The index ring carries the table's plate round a fixed 35 mm journal, in six steps. Heights are from the plate's underside, angles from one notch.

- Plate: screwed to the ring, centred by its 50 mm opening. Three M5 screws at radius 31.5, at 0, 120 and 240 degrees; a 5 mm dowel at 90.
- Journal: needle bearing 35 x 42 x 12, with an O-ring 35 x 1.5 above it.
- Shim, 43 mm across: bears down at +4.5 with 4.18 kN when the dial is tilted.
- Pawl, pushing from inside: nose 7.5 wide, tip at radius 38, from −22.5 to −11. Its shoulders stop at radius 35.
- Lock plunger, from outside at −16.5: a cone of 10 degrees a side, 8 thick at radius 38. It holds 27.5 Nm without play.
- Gear body inside: 69 across, with its washer up to −9.8.

Room: 85 mm diameter, down to −22. Greased; 300 a year.

Pawl and plunger share each of the six notches. It is 8 mm wide and parallel out to radius 38 for the pawl, then flares 10 degrees a side to the rim at radius 42, so the cone seats without play.

A round cone touches a flat flank only along a line. 27.5 Nm at 40 mm is 688 N, and on 4 mm of line it presses with 0.418 x √(688 x 206,000 / (4 x 4.4)) = 1,190 N/mm². Soft steel would dent, so I use 31CrMoV9, nitrided after turning and milling, then ground. The notches are open below, where a cutter can pass.

The lower bore of 70 mm clears the gear body and stops the pawl's shoulders. Its ceiling at −9.5 leaves 0.3 mm over the washer. Above it come the bearing seat and a 37.6 mm seal seat, which squeezes the O-ring by 0.2 mm behind a 20 degree lead-in.

The top spigot is 49.97 mm across and centres the plate. The shim presses on it with about 13 N/mm² on average. The M5 threads go through 9.5 mm of solid ring.

The model, in OpenSCAD:

```openscad
// Index ring. The plate's underside lies at z = 50.5, and one notch on +x.

$fn = 192;
eps = 0.01;

FIT = 0.03;  // off the shaft of a close fit

PLATE_Z = 50.5;
OPENING = 50;
FIXING_R = 31.5;
PLATE_SCREWS = [0, 120, 240];
PLATE_SCREW_D = 5;
DOWEL_AT = [0, FIXING_R];
DOWEL_D = 5;
DOWEL_TIGHT = DOWEL_D - 0.02;
STATIONS = 6;
JOURNAL = 35;
RING_TOP = 55;
CROWN_D = 84;
CROWN_BORE = 70;
CROWN_Z = 29;
CROWN_TOP = 41;
NEEDLE_D = 42;
NEEDLE_L = 12;
NEEDLE_SEAT = NEEDLE_D - 0.02;  // N6
NEEDLE_TOP = CROWN_TOP + NEEDLE_L;

// Sections as [diameter, z], from the bottom upward
RING_OUT = [
    [CROWN_D - 2 * 0.3, CROWN_Z],
    [CROWN_D, CROWN_Z + 0.3],
    [CROWN_D, PLATE_Z - 0.5],
    [CROWN_D - 2 * 0.5, PLATE_Z],
    [OPENING - FIT, PLATE_Z],
    [OPENING - FIT, RING_TOP - 0.3],
    [OPENING - FIT - 2 * 0.3, RING_TOP]
];

// the hub's seal lies under the shim, behind an ISO 3601-2 lead-in of 20 degrees
HUB_SEAL_SEAT = JOURNAL + 2.6;
HUB_SEAL_LEAD = 0.7;
RING_IN = [
    [CROWN_BORE + 2 * 0.3, CROWN_Z],
    [CROWN_BORE, CROWN_Z + 0.3],
    [CROWN_BORE, CROWN_TOP],
    [NEEDLE_SEAT + 2 * 0.5, CROWN_TOP],
    [NEEDLE_SEAT, CROWN_TOP + 0.5],
    [NEEDLE_SEAT, NEEDLE_TOP],
    [HUB_SEAL_SEAT, NEEDLE_TOP],
    [HUB_SEAL_SEAT, RING_TOP - HUB_SEAL_LEAD],
    [HUB_SEAL_SEAT + 2 * HUB_SEAL_LEAD * tan(20), RING_TOP]
];

// parallel for the pawl, flared beyond NOTCH_R for the plunger
NOTCH_W = 8;
NOTCH_R = 38;
NOTCH_TOP = 40.5;
TAPER = tan(10);
NOTCH = [
    [30, NOTCH_W / 2],
    [NOTCH_R, NOTCH_W / 2],
    [NOTCH_R + 8, NOTCH_W / 2 + 8 * TAPER]
];

// Revolves a section about z.
module turn(outside, inside) {
    rotate_extrude()
        polygon([
            for (p = outside) [p[0] / 2, p[1]],
            for (i = [len(inside) - 1 : -1 : 0]) [inside[i][0] / 2, inside[i][1]]
        ]);
}

module both_sides(half) {
    polygon([
        for (p = half) [p[0], -p[1]],
        for (i = [len(half) - 1 : -1 : 0]) half[i]
    ]);
}

// Hole through the web between the crown's bore and the plate's seat.
module web_hole(d) {
    translate([0, 0, CROWN_TOP - eps])
        cylinder(d = d, h = PLATE_Z - CROWN_TOP + 2 * eps);
}

difference() {
    turn(RING_OUT, RING_IN);

    for (i = [0 : STATIONS - 1])
        rotate([0, 0, i * 360 / STATIONS])
            linear_extrude(height = NOTCH_TOP)
                both_sides(NOTCH);

    for (a = PLATE_SCREWS)
        rotate([0, 0, a])
            translate([FIXING_R, 0, 0])
                web_hole(PLATE_SCREW_D);

    translate(DOWEL_AT)
        web_hole(DOWEL_TIGHT);
}
```
